Please draw the block that closes the lower end of a vertical screw axis and steadies the screw's free end.

Depths count from the open end of the axis's channel body, inward.
- The channel is 57 wide inside. The screw's axis runs 34 in front of its floor. Two M4 screws come through the floor, 21 either side of the axis, at a depth of 7.5.
- The bearing is 22 outside and 7 wide, at depths from 5 to 12. It is fixed on the screw, which grows with heat. A circlip sits outside it.
- The 12 mm screw passes on inward.
- A rubber stop ring, 24 across and 10 thick, is glued to the block's inner side. Its free face must lie at a depth of 25.
- A cover strip lies 18 in front of the axis, with M3 screws 14 either side of it, at 7.5.

In a crash the slider is driven against the ring with 1,070 N. Dry, indoors; 120 a year.

The ring's face at 25 and its 10 mm put the block's inner side at a depth of 15, so it is cut from 15 mm thick 6061, 56.6 wide for 0.2 mm of play a side, and 52 deep.

The bearing seat is bored from outside, 12.5 deep. The bearing ends at 12, 0.5 mm short of the shoulder, and slides outward as the screw grows. A shoulder 2.5 mm thick remains behind it, with a 14 mm hole for the screw; the stop ring sticks to its other face.

M4 threads enter from the back edge and M3 from the front, all at mid-thickness.

The crash load is the weak point. Two M4 screws at 2.5 kN and a friction of 0.15 hold 750 N, less than 1,070 N. The block may then slip by the play in its screw holes, until the screws take the load in shear at about 60 MPa. The load also acts 34 in front of the floor and tips the block over its outer edge, 7.5 from the screws. Without help from the cover strip that takes 1,070 x 34 / 7.5 = 4,850 N, or 2,430 N a screw, nearly all of the 2.5 kN they are tightened to. The block's inner edge then lifts a little, but the screws hold: they are pulled at about 280 MPa, and class 8.8 yields at 640.

CAD program (CadQuery, mm):

```python
"""Z end block.

z runs down the screw from its upper shoulder. The channel's open end is at z = 284, so a depth in the brief is 284 - z.
The screw's axis is x = y = 0, and the channel's floor is y = -34.
"""

import cadquery as cq

BOTH = (-1, 1)

STRIP = 1.9


class Drive:
    """A ball screw with its floating bearing: the screw runs along +z from its shoulder, y points away from the seat."""

    def __init__(self, d, thread, floating, seat, end):
        self.d = d
        self.thread = thread
        self.floating = floating  # bore, outside, width of the bearing
        self.seat = seat  # from the axis down to the seat
        self.end = end  # the end support: from, to


SHORT = Drive(12, 272, (8, 22, 7), 34, (269, 284))  # Z
LEAD_IN = 0.5
Z_W = 65
Z_WALL = 4
Z_BASE = 8
Z_BACK = -SHORT.seat - Z_BASE
Z_FRONT = 18
Z_INSIDE = Z_W - 2 * Z_WALL - 0.4
PITCH = {3: 0.5, 4: 0.7}
CORE = {3: 2.5, 4: 3.3}


class Screws:
    """A set of screws: the plane lies under the heads, and grip is what lies between it and the thread."""

    def __init__(self, m, length, grip, plane, points):
        self.m = m
        self.length = length
        self.grip = grip
        self.plane = plane
        self.points = points


Z_END_SCREWS = Screws(4, 12, 3.5, cq.Plane.named("XZ", (0, Z_BACK + 4.5, sum(SHORT.end) / 2)), [(s * 21, 0) for s in BOTH])
Z_COVER_SCREWS = Screws(3, 6, STRIP, cq.Plane.named("ZX", (0, Z_FRONT + STRIP, sum(SHORT.end) / 2)), [(0, s * 14) for s in BOTH])


def drill(s, d, depth):
    return cq.Workplane(s.plane).workplane(offset=-s.grip).pushPoints(s.points).circle(d / 2).extrude(-depth)


def tap(body, s):
    """The blind thread for a set of screws, with its core drilled on."""
    depth = s.length - s.grip + 2
    return body.cut(drill(s, s.m, depth)).cut(drill(s, CORE[s.m], depth + 3 * PITCH[s.m]))


d = SHORT
end = (
    cq.Workplane("XY", origin=(0, -d.seat, d.end[0]))
    .box(Z_INSIDE, Z_FRONT + d.seat, d.end[1] - d.end[0], centered=(True, False, False))
    .faces(">Z")
    .workplane(origin=(0, 0, 0))
    .cboreHole(d.d + 2, d.floating[1], d.end[1] - d.thread + 0.5)
    .faces(">Z")
    .edges("%CIRCLE")
    .chamfer(LEAD_IN)
)
end = tap(end, Z_END_SCREWS)
end = tap(end, Z_COVER_SCREWS)

result = end
```
